Where the upper arm of our robot meets the shoulder, two rings of screws stay visible and would catch dirt and sleeves. Design a cover for them. It must come off by hand for service and go back without tools. It waits on the arm tube during assembly and is pushed down last.

Heights count from the shoulder's face, which is Ø148. On it sits a Ø142 disc, 10 mm thick, with a groove down to Ø140 between heights 2.8 and 7.2. Screw heads stand on the disc up to height 15 and out to Ø134.5. The arm tube above is Ø114, and its flush screw heads reach height 27.6. People touch this place; there is coolant mist, and 0 to 45 °C. The cover carries no load. 800 a year.

A cover that snaps into the disc's groove without tools has to stretch, so it is moulded in rubber. A hard cover could slide on, but would need screws or clips to hold it.

The rubber is a blend of NBR and PVC, which withstands both oil and, while stretched, ozone. EPDM would be wrong for this place: most coolants carry mineral oil, and EPDM swells in that. A swell of 3.5% in volume already opens the bead to Ø142, so that it no longer holds, and 7% takes all of the lip's grip. The order therefore allows the blend at most 2% after a week in the coolant at 45 °C: that opens the bead to Ø141.3, which still holds at 20 °C. At 45 °C the rubber grows by another 0.4%, to about Ø141.9, and the bead barely catches. Then the lip, which keeps about half of its stretch, has to hold the collar.

The outside starts at Ø148, level with the shoulder, runs straight for 16 mm, then slopes to Ø126 at 32 mm. That covers the upper screw heads at 27.6 mm and leaves a step of only 6 mm down to the tube, with a rounded edge. The wall is 3 mm at the band, and the inside is Ø142 there, so the heads at Ø134.5 stay free.

A bead of Ø140.4 drops into the disc's groove. To pass the Ø142 disc it stretches only 1.1%, which hands can do, and it strips off the mould's core as easily. At the top a lip of Ø111.5 grips the Ø114 tube with 2% of stretch and keeps dirt from running in.

The part in build123d (millimetres):

```python
"""Collar, moulded in a blend of NBR and PVC. Hides the screws of root flange and tube; a bead holds it in the flange's groove."""

from math import cos, radians, tan
from build123d import *

UPPER_D = 114
ROOT_D = 142
COLLAR_D, COLLAR_BAND, COLLAR_LENGTH, COLLAR_NOSE, COLLAR_WALL, COLLAR_BEAD = 148, 16, 32, 126, 3, (3, 7, 0.8)


def contour(corners):
    """A turned outline as (radius, z, centre of the arc that ends there).

    A corner is (diameter, z); a third figure chamfers it, or rounds it if negative.
    """
    points, out = [Vector(c[0] / 2, c[1]) for c in corners], []
    for k, corner in enumerate(corners):
        here = points[k]
        if len(corner) == 2:
            out.append((here.X, here.Y, None))
            continue
        back, on = (points[k - 1] - here).normalized(), (points[(k + 1) % len(points)] - here).normalized()
        half = radians(back.get_angle(on)) / 2
        leg = corner[2] if corner[2] > 0 else -corner[2] / tan(half)
        centre = here + (back + on).normalized() * (leg / cos(half))
        a, b = here + back * leg, here + on * leg
        out += [(a.X, a.Y, None), (b.X, b.Y, (centre.X, centre.Y) if corner[2] < 0 else None)]
    return out


def section(corners):
    """The half section of a round piece, as a sketch on the XZ plane."""
    path = contour(corners)
    with BuildSketch(Plane.XZ) as sketch:
        with BuildLine():
            for before, (r, z, centre) in zip(path[-1:] + path, path):
                a, b = Vector(before[:2]), Vector(r, z)
                if centre:
                    c = Vector(centre)
                    ThreePointArc(a, c + (a + b - c * 2).normalized() * (a - c).length, b)
                else:
                    Line(a, b)
        make_face()
    return sketch.sketch


def collar_outline():
    z0, z1, depth = COLLAR_BEAD
    bead, nose, lip = ROOT_D - 2 * depth, COLLAR_LENGTH - COLLAR_WALL, UPPER_D - 2.5
    return [(ROOT_D, 0), (COLLAR_D, 0, -0.5), (COLLAR_D, COLLAR_BAND, -2), (COLLAR_NOSE, COLLAR_LENGTH, -2), (lip, COLLAR_LENGTH, -0.5), (lip, nose), (COLLAR_NOSE - 3, nose),
            (ROOT_D, COLLAR_BAND + 0.3), (ROOT_D, z1), (bead, z1), (bead, z0 + 1.5), (ROOT_D, z0)]


with BuildPart() as part:
    revolve(section(collar_outline()), Axis.Z)

result = part.part
```
